- Covers the auger of a dredging head and guides sludge to an outlet behind it.
- Datum: auger axis, mid-width. The flights sweep a radius of 110 mm; 15 mm stones must pass over them.
- Side plates: inner faces at ±244.
- The outlet duct, 150 wide inside, meets the back from 7 to 82 below the axis.
- A chain case, from −35 to +37 across and reaching 81 before and behind the axis, slides in from the front. Its foot lies 135 above the axis, with M8 × 20 bolts 65 and 15 ahead, at +113, and two more 99 behind, at −14 and +88, in pads welded on the back. The foot is 6 thick.
- A front screen, inner face 118 ahead, folds over the top with an 8 mm inside bend. M8 bolts: 96 ahead, at ±85 and ±222.
- Camera stand: M8 bolts 49 ahead, at +152 and +208.
- Weld nuts under the top take the bolts of screen and stand, and the case's two front ones.
- A scraper, 8 thick, with M8 threads at 0, ±100 and ±200, bolts below the back at 45°. It lies inside the sheet, from 19 past the end of the curve.
- Lift lugs on the back, at ±161 and ±207, take 14 kN a side when their cylinder pulls and 20 kN when it pushes.
- Arms, 6 thick, are welded to the back at ±199, and to the outer lugs.
- 30 a year.

One sheet can form roof, back and scraper seat. It is 4 mm S235, laser-cut flat with all its openings and then rolled, so there is no seam where sludge slides.

The outside radius is 135 mm and the inside 131, which leaves 21 mm over the flights for 15 mm stones. Two neighbours reach into this room. The chain case's second bolt would end only 11.5 mm from the flights if it stood 15 ahead of the axis. Its hole and weld nut are therefore 40 ahead, which leaves 16 mm, and the case's designer is asked to move the hole in the foot 25 mm forward to match; the sheet is not cut until that is agreed. The scraper's upper edge leaves only 14.5 mm: its designer is asked to take 5 mm off that edge, which leaves 15.3 mm. Its bolts stay where they are. The curve runs 135° from the top round the back and ends in a 52 mm straight tail at 45°, with five 9 mm holes for the scraper. The sheet is 488 mm wide and fits between the side plates.

An 80 mm slot, open at the front, lets the chain case slide in with at least 3 mm a side. It runs 40° down the back, past the case's rear. The outlet opening is 140 mm wide, so a 5 mm ledge remains inside each duct wall. The top edge stops 9 mm short of the screen's inner face, clear of its bend.

The lift lugs pull and push on thin sheet. Side plates and arms stiffen it, but this area still has to be tested, with 14 kN of pull and 20 kN of push a side.

CAD program (OpenSCAD, mm):

```openscad
// Hood. The origin is the pivot on which the head is lifted, at mid-width; the auger's axis lies at x = -557, z = -213. x points aft, y to the right and z up.

$fn = 96;
eps = 0.05;

SIDES = [-1, 1];  // left, right
CLEAR_8 = 9;
EDGE_BREAK = 0.3;  // on the open plates that are too long to tumble: brushed on by hand before they are welded and painted
AUGER = [-557, -213];
HOOD_R = 135;
HOOD_Y = 250;
HOOD_T = 4;
CHEEK_T = 6;
HOOD_TOP = AUGER[1] + HOOD_R;
HOOD_FRONT = -675;
HOOD_IN = HOOD_Y - CHEEK_T;
HOOD_WRAP = 135;
HOOD_TAIL = 52;
LIP_BOLT_AT = 36;
LIP_BOLTS = [-200, -100, 0, 100, 200];
GRILLE_BOLT_X = -653;
GRILLE_BOLTS = [-222, -85, 85, 222];
GRILLE_BEND = 8;
THROAT_Y = 79;
THROAT = [96, 124];  // from the top, around the auger's axis
CASE_SLOT = [40, 40];  // half width, angle
CASE_BOLTS = [[-622, 113], [-597, 113]];  // into weld nuts, far enough ahead of the axis for stones to pass their ends
CAMERA_Y = 180;
STAND_BOLT_X = -606;
STAND_BOLTS = [for (s = SIDES) [STAND_BOLT_X, CAMERA_Y + s * 28]];
HOOD_BOLTS = concat([for (y = GRILLE_BOLTS) [GRILLE_BOLT_X, y]], STAND_BOLTS);

inner_r = HOOD_R - HOOD_T;
front = HOOD_FRONT + GRILLE_BEND + 1 - AUGER[0];  // from the auger's axis

// A point in the side view: r out from the auger's axis at an angle from the top, then along the tangent.
function at(angle, r, along = 0) =
    r * [sin(angle), cos(angle)] + along * [cos(angle), -sin(angle)];

// The wall of an opening through the sheet, as [r, distance], with both rims broken.
function wall(w) = [
    [inner_r - eps, w + EDGE_BREAK + eps],
    [inner_r + EDGE_BREAK, w],
    [HOOD_R - EDGE_BREAK, w],
    [HOOD_R + eps, w + EDGE_BREAK + eps]
];

function reversed(list) = [for (i = [len(list) - 1 : -1 : 0]) list[i]];

// Stands a side view up on the auger's axis.
module side_view() {
    translate([AUGER[0], 0, AUGER[1]]) rotate([90, 0, 0]) children();
}

// Sweeps a section (r, y) along the sheet, past both of its ends.
module along_sheet() {
    translate([front - 1, 0, 0]) rotate([90, 0, 90])
        linear_extrude(1 - front + eps) children();
    rotate([0, 0, 90 - HOOD_WRAP])
        rotate_extrude(angle = HOOD_WRAP, $fn = 360) children();
    rotate([0, 0, -HOOD_WRAP]) translate([-eps, 0, 0]) rotate([90, 0, 90])
        linear_extrude(HOOD_TAIL + 1 + eps) children();
}

// The bent sheet, with the rims of its front and its lip broken.
module sheet() {
    c = EDGE_BREAK;
    linear_extrude(2 * HOOD_IN, center = true) polygon(concat(
        [at(0, HOOD_R - c, front), at(0, HOOD_R, front + c)],
        [for (a = [0 : HOOD_WRAP]) at(a, HOOD_R)],
        [at(HOOD_WRAP, HOOD_R, HOOD_TAIL - c),
         at(HOOD_WRAP, HOOD_R - c, HOOD_TAIL),
         at(HOOD_WRAP, inner_r + c, HOOD_TAIL),
         at(HOOD_WRAP, inner_r, HOOD_TAIL - c)],
        [for (a = [HOOD_WRAP : -1 : 0]) at(a, inner_r)],
        [at(0, inner_r, front + c), at(0, inner_r + c, front)]
    ));
}

// What is broken off the rims along the cheeks.
module side_rims() {
    c = EDGE_BREAK + eps;
    along_sheet() for (m = [0, 1]) mirror([0, m]) {
        polygon([[HOOD_R + eps, HOOD_IN - c], [HOOD_R + eps, HOOD_IN + eps], [HOOD_R - c, HOOD_IN + eps]]);
        polygon([[inner_r - eps, HOOD_IN - c], [inner_r + c, HOOD_IN + eps], [inner_r - eps, HOOD_IN + eps]]);
    }
}

// An opening of half width y, as long as the outline in the side view lets it be.
module hood_opening(y, outline) {
    intersection() {
        along_sheet() polygon(concat(wall(y), [for (p = reversed(wall(y))) [p[0], -p[1]]]));
        linear_extrude(2 * HOOD_IN, center = true) polygon(outline);
    }
}

difference() {
    side_view() difference() {
        sheet();
        side_rims();
        // to the outlet duct
        hood_opening(THROAT_Y - 9, concat(
            [for (p = wall(0)) at(THROAT[1], p[0], p[1])],
            [at((THROAT[0] + THROAT[1]) / 2, 1.5 * HOOD_R)],
            [for (p = reversed(wall(0))) at(THROAT[0], p[0], -p[1])]
        ));
        // the chain case slides in from the front
        hood_opening(CASE_SLOT[0], concat(
            [for (p = wall(0)) at(CASE_SLOT[1], p[0], p[1])],
            1.5 * HOOD_R * [[0, 1], [-1, 1], [-1, 0]]
        ));
    }
    for (p = concat(HOOD_BOLTS, CASE_BOLTS))
        translate([p[0], p[1], HOOD_TOP - HOOD_T - eps])
            cylinder(d = CLEAR_8, h = HOOD_T + 2 * eps);
    for (y = LIP_BOLTS)
        translate([AUGER[0], y, AUGER[1]]) rotate([0, HOOD_WRAP, 0])
            translate([LIP_BOLT_AT, 0, inner_r - eps])
                cylinder(d = CLEAR_8, h = HOOD_T + 2 * eps);
}
```
